This part joins a small climbing robot's tail to its body. Distances s run rearward from the tail's root; heights are from the body's flat seat.

- Seat: ends at s = 11, with 1.8 mm pilot holes at s = 2, 7.5 mm to each side. Cheeks stand 11.2 mm from the middle, up to s = 4.5. A wall closes it at s = -8.3.
- A circuit board overhangs the seat: its edge is at s = -2.3 (0.7 from 5 to 22 mm to the right) and its underside 9.1 mm up.
- Tail rod: 2 mm thick, starting at s = 0, 12 mm high, and falling to 5.2 mm at s = 220.
- Strap: 20 × 7 × 1 mm, round-ended, flush with the underside and centred at s = 14. It has 2.4 mm holes 13 mm apart.
- The next section starts at s = 15.75 and is 29 mm wide.
- Worst load: 1,320 N mm of bending at s = 14, when someone jerks the robot by its tail.
- Five a year.

Rod and strap lie 11.1 mm apart at the joint, so the jerk becomes 1,320 / 11.1 = 120 N of push in one and pull in the other. The part has to bring those two forces down to two screws.

A central ridge holds the rod in a blind socket about 12 mm deep. Bonded all round, that is 77 mm², or 1.6 MPa. The strap lies in a 1 mm pocket with a 2.2 mm peg. Glue over some 48 mm² takes its pull at 2.5 MPa; the peg mainly locates it.

The screws sit 9 mm from the seat's end and together pull with about 1,320 / 9 = 150 N. A bar 4.5 mm high links them to the ridge, because the plate is only 1.6 mm thick.

Ahead of the socket the ridge drops to a sloping heel that passes under the board. The plate keeps within 10.5 mm of the middle between the cheeks, then widens to meet the tail.

It is printed in resin, with the supports on the underside.

The part in build123d (millimetres):

```python
"""Tail mount."""

from functools import cache
from build123d import *

ON_FLOOR = (Align.CENTER, Align.CENTER, Align.MIN)
GLUE = 0.1
TAPPING_CLEAR = 2.5
TAPPING_BOSS = 4.8
STRAND_BOSS = 5.0
TAIL_T = 1.6
TAIL_GAP = 3.5
TAIL_JOINTS = (14.0, 94.0, 194.0)
TAIL_WIDTHS = ((29.0, 16.5, 21.5), (21.5, 11.0, 11.0), (11.0, 7.0, 9.0))  # at the front, the middle and the rear of each section
TAIL_STRAND_D, TAIL_STRAND_L, TAIL_STRAND_Z = 2.0, 220.0, (12.0, 5.2)
RIDGE_FOOT, RIDGE_SHOULDER, RIDGE_TOP = (8.5, 6.6), 3.5, 3.4
STRAP, STRAP_PEG_D = (20.0, 7.0, 1.0), 2.2
MOUNT_START = -7.5
MOUNT_SCREW = (2.0, 7.5)
MOUNT_BAR_H = 4.5
MOUNT_HEEL_H = 8.5
CHEEK_END = 5.0


def both_sides(points):
    """A closed outline from its half on the positive side of the first axis."""
    return [*points, *((a, -b) for a, b in reversed(points) if b)]


def both_hands(points):
    """A closed outline from its half on the positive side of the second axis."""
    return [*points, *((-a, b) for a, b in reversed(points) if a)]


def outline(points, mode=Mode.ADD):
    """The polygon through the points, facing up whichever way they run."""
    area = sum(a[0] * b[1] - b[0] * a[1] for a, b in zip(points, [*points[1:], points[0]]))
    return Polygon(*(points if area > 0 else points[::-1]), align=None, mode=mode)


def strand_height(s):
    return TAIL_STRAND_Z[0] + (TAIL_STRAND_Z[1] - TAIL_STRAND_Z[0]) * s / TAIL_STRAND_L


STRAND_PLANE = Plane((0, 0, TAIL_STRAND_Z[0]), x_dir=(0, 1, 0), z_dir=(TAIL_STRAND_L, 0, TAIL_STRAND_Z[1] - TAIL_STRAND_Z[0]))


def strap_plan(play=0.0):
    length, width, _ = STRAP
    with BuildSketch(mode=Mode.PRIVATE) as sketch:
        SlotOverall(length + play, width + play)
        with GridLocations(length - width, 0, 2, 1):
            Circle((STRAP_PEG_D + 2 * GLUE - play) / 2, mode=Mode.SUBTRACT)
    return sketch.sketch


def strap_pocket(s):
    """Leaves a peg standing on each side of the joint."""
    with BuildPart(mode=Mode.PRIVATE) as part:
        with BuildSketch(Plane((s, 0, STRAP[2]))):
            add(strap_plan(2 * GLUE))
        extrude(amount=-STRAP[2] - 1)
    return part.part


@cache
def make_tail_mount():
    """The tail's first link, with the socket of the strand."""
    end, (screw_s, screw_y) = TAIL_JOINTS[0] - TAIL_GAP / 2, MOUNT_SCREW
    with BuildPart() as part:
        with BuildSketch():
            outline(both_sides([(MOUNT_START, RIDGE_FOOT[0] / 2), (screw_s - 3, screw_y + 3), (CHEEK_END, screw_y + 3), (end, TAIL_WIDTHS[0][0] / 2)]))
        extrude(amount=TAIL_T)
        # a bar carries the pull of the screws to the ridge
        with BuildSketch():
            with Locations((screw_s, 0)):
                SlotCenterToCenter(2 * screw_y, TAPPING_BOSS, rotation=90)
        extrude(amount=MOUNT_BAR_H)
        with Locations(*both_sides([MOUNT_SCREW])):
            Hole(TAPPING_CLEAR / 2)
        with BuildSketch(Plane.XZ):
            outline([(MOUNT_START, 0), (end, 0), (end, strand_height(end)), (-1.2, TAIL_STRAND_Z[0]), (-1.2, MOUNT_HEEL_H), (MOUNT_START, RIDGE_SHOULDER)])
        extrude(amount=RIDGE_TOP / 2, both=True)
        with BuildSketch(Plane.YZ.offset(end)):
            outline(both_hands([(RIDGE_FOOT[0] / 2, 0), (RIDGE_FOOT[0] / 2, RIDGE_SHOULDER - 1), (RIDGE_TOP / 2, RIDGE_SHOULDER + 2)]))
        extrude(amount=-end)
        with Locations(STRAND_PLANE):
            with Locations((0, 0, -1.2)):
                Cylinder(STRAND_BOSS / 2, end + 1.2, align=ON_FLOOR)
            Cylinder(TAIL_STRAND_D / 2 + GLUE, end + 1, align=ON_FLOOR, mode=Mode.SUBTRACT)
        add(strap_pocket(TAIL_JOINTS[0]), mode=Mode.SUBTRACT)
    return part.part


result = make_tail_mount()
```
